Two busbar lengths meet end to end, and a facing pair of these parts carries 100 A from one blade to the other. The blades are 4 mm thick and 16.1 mm wide. Their tips stop 31 mm either side of the joint's middle, and each is bevelled over its last 5.5 mm. The pair lies in a plastic cell 87 mm long, 12.5 mm across the pair and 17 mm deep along the blades' width. Separate steel springs, 10 mm wide and centred 27 mm either side of the middle, squeeze the pair with about 33 N each. A blade must open the pair by itself as it slides in, and the joint may be remade a few times in its life. Each joint has four pairs, which makes 40,000 parts a year.

Since separate springs give the force, this part can be plain copper and need only conduct. Half-hard ETP strip, 1.5 x 16.5 mm, gives 49.5 mm² a pair, or 2 A/mm². It is cut and bent on a multi-slide, then silver plated.

The middle 67 mm is flat, so each spring sits on a level seat. Beyond it the strip dips at 12 degrees to a crest, then flares out at 25 degrees to catch the blade. The crest lies 38.5 mm from the middle, 7.5 mm behind the blade's tip and past its bevel, so it rests on full thickness. Contact is on a defined line, and the flat part stands 0.95 mm off the blade.

The spring presses 11.5 mm inboard of the crest: 33 x 11.5 / 6.2 mm³ = 61 MPa, which half-hard copper bears without taking a set. Overall length is 86.4 mm in the 87 mm cell.

CAD program (OpenSCAD, mm):

```openscad
// Jaw. It bears on each blade with a crest, behind a flared lead-in.

$fn = 96;

JAW_T = 1.5;
JAW_W = 16.5;
JAW_R = 2;
JAW_FLAT = 67;
// lengths and angles beside the crest
JAW_RAMP = 4;
JAW_FLARE = 3.5;
JAW_IN = 12;
JAW_OUT = 25;
JAW_LEGS = [[-JAW_IN, JAW_RAMP], [JAW_IN + JAW_OUT, JAW_FLARE]];

function along(a) = [cos(a), sin(a)];
function normal(a) = [-sin(a), cos(a)];

// One side of the strip, at a distance off to the left of its middle line,
// from point p with heading a.
function side(legs, radius, off, p, a = 0, i = 0) =
    i == len(legs) ? [p + off * normal(a)] :
    let (
        turn = legs[i][0],
        length = legs[i][1],
        r = sign(turn) * radius,
        centre = p + r * normal(a),
        steps = ceil(abs(turn) * $fn / 360),
        b = a + turn,
        end = centre - r * normal(b) + length * along(b)
    )
    concat(
        [for (k = [0:steps]) centre + (off - r) * normal(a + turn * k / steps)],
        side(legs, radius, off, end, b, i + 1)
    );

function reverse(points) = [for (i = [len(points) - 1:-1:0]) points[i]];

// The edge of a symmetric strip: half a flat from the origin, then [turn, length] for each leg.
module bent_strip(thickness, radius, first, legs) {
    start = [first / 2, 0];
    middle = radius + thickness / 2;
    half = concat(
        side(legs, middle, thickness / 2, start),
        reverse(side(legs, middle, -thickness / 2, start))
    );
    polygon(concat(half, [for (p = reverse(half)) [-p[0], p[1]]]));
}

rotate([90, 0, 0])
    linear_extrude(height = JAW_W, center = true)
        bent_strip(JAW_T, JAW_R, JAW_FLAT, JAW_LEGS);
```
